This is the pin that locks a reclining gym backrest, 2,000 a year: it slides in a reamed 12 mm bore and drops into 12.2 mm holes in a 6 mm thick steel plate. Measured from the seat of its guide, the bore runs 51.6 mm forward, with the plate 2.5 mm beyond its end; backward, the guide has a 14 mm bore to a stop at 16 mm, room for a spring of 11.2 mm outside diameter up to 31 mm, and an 8 mm stem bore, and the knob's M6 insert, 8 mm deep, begins at 52 mm. The pin is pulled back 12 mm to free the plate, and a user on the backrest loads it sideways with up to 8.3 kN.

Shear is mild at 75 MPa on an 11.9 mm nose. Bending decides the material: 8.3 kN acting 5.5 mm out from the bore, at the middle of the plate, gives about 275 MPa. Mild steel would yield, so I use C45, turned in two set-ups and zinc plated.

The nose reaches 63.6 mm forward of the guide's seat. Locked, it passes 3.5 mm through the plate, so its 1.5 mm lead-in is clear of the loaded hole. Drawn back 12 mm, it is flush with the end of the bore and the plate swings free.

A 13.8 mm collar, from 1 to 4 mm behind the seat, carries the spring and meets the guide's stop after exactly that stroke. Behind it a 7.8 mm stem runs to 52 mm, where its shoulder meets the insert. A short relief and an M6 thread follow.

CAD program (FreeCAD, mm):

```python
"""Long plunger."""

import FreeCAD as App
import Part
from FreeCAD import Vector

TUBE_W = 75
COLLAR_D = 14
STEM_D = 8
PIN_PLAY = 0.2
LOCK_D = 11.9
PIN_LEAD = 1.5
COLLAR = (1, 4)
STROKE = 12
STEM_TO = 52
STEM_THREAD = 8
STEM_RELIEF = (4.6, 2)
BACK_PIN_Y = -6
RAIL_H = 20
PIVOT_TUBE_L = TUBE_W + 4  # the backrest's pivot tube stands 2 mm out of the 75 mm wide frame on each side
BUSH_FLANGE = (21, 1.5)
RAIL_Y = PIVOT_TUBE_L / 2 + BUSH_FLANGE[1] + 0.1 + RAIL_H / 2
SECTOR_T = 6
SECTOR_GAP = 2.5
SECTOR_Y = RAIL_Y - SECTOR_T / 2
BARREL_FAR = SECTOR_Y - SECTOR_GAP
LONG_NOSE_L = BARREL_FAR + STROKE - BACK_PIN_Y


def plunger_profile(nose_d, nose_l):
    nose, collar, stem = nose_d / 2, (COLLAR_D - PIN_PLAY) / 2, (STEM_D - PIN_PLAY) / 2
    relief, thread, end = STEM_RELIEF[0] / 2, STEM_TO + STEM_RELIEF[1], STEM_TO + STEM_THREAD
    return [(0, -nose_l), (nose - PIN_LEAD, -nose_l), (nose, PIN_LEAD - nose_l), (nose, COLLAR[0]), (collar, COLLAR[0]), (collar, COLLAR[1]),
            (stem, COLLAR[1]), (stem, STEM_TO), (relief, STEM_TO), (relief, thread), (3, thread), (3, end - 0.7), (relief, end), (0, end)]  # M6 end


profile = plunger_profile(LOCK_D, LONG_NOSE_L)

wire = Part.makePolygon([Vector(r, 0, z) for r, z in profile + profile[:1]])
result = Part.Face(wire).revolve(Vector(0, 0, 0), Vector(0, 0, 1), 360)
Part.show(result)
```
